A medical cart has an opening in its side through which technicians slide out an electrical unit. I need the lid for it, 60 a year.

The wall is flat ABS, 5 mm thick, and the opening is 380 wide and 270 high with 10 mm corners. Take its middle as the datum. Eight M4 threaded inserts surround it: at x = ±201 with y = 0 and ±146, and at x = 0 with y = ±146. They are 5 mm across and stand 1.3 proud of the wall. A foam strip, 6 wide and 2 thick, is stuck round the edge of the opening.

The lid only has to keep splashes out and take knocks from passing equipment. It gets wiped with disinfectant and comes off a few times a year.

The wall is flat, so the lid can be a flat sheet, cut on a router with all its holes in one clamping and no forming tool. I use 3 mm ABS, which a laser would melt at the edges, with poisonous fumes. It is the same plastic as the wall, so the two grow alike with heat and the eight screws don't bind.

The outline is 416 × 306, an overlap of 18 mm all round. That covers the foam strip and leaves 7 mm from each hole's centre to the edge, or 5.8 mm at the rounded corners. The corners have a 10 mm radius. The holes are 4.5 mm for M4.

The lid rests on the inserts, not on the foam. They hold it 1.3 mm off the wall, so that the 2 mm strip is squeezed by about a third.

For that the inserts need heads. The plain ones are 5 mm across and the lid's holes 4.5, so each bears on a rim only 0.25 mm wide, or 3.7 mm². An M4 screw tightened to 0.5 N m pulls with about 625 N. That is 170 MPa on the rim, and ABS yields at about 40, so the inserts sink into the lid and the foam is crushed. So I have asked the wall's designer to change them for inserts with a head 8 mm across and 1.3 thick, which go into the same holes. The head bears on 34 mm², at 18 MPa, and clears the foam by 1 mm. The lid is drawn to suit them and reaches 3 mm past each head, or 1.8 mm at the rounded corners.

The model, in OpenSCAD:

```openscad
// Hatch.

$fn = 96;

corner = 10;
rim = 18;
thick = 3;
screws = 11;
screw_hole = 4.5;      // M4 clearance
opening = [380, 270];  // size of the opening in side 1
eps = 0.01;

module hatch_screws() {
    x = opening[0] / 2 + screws;
    y = opening[1] / 2 + screws;
    for (a = [-1, 0, 1], b = [-1, 0, 1])
        if (a != 0 || b != 0)
            translate([a * x, b * y, 0])
                children();
}

module lid() {
    difference() {
        linear_extrude(thick)
            offset(r = corner)
                square([for (size = opening) size + 2 * (rim - corner)], center = true);
        hatch_screws()
            translate([0, 0, -eps])
                cylinder(d = screw_hole, h = thick + 2 * eps);
    }
}

lid();
```
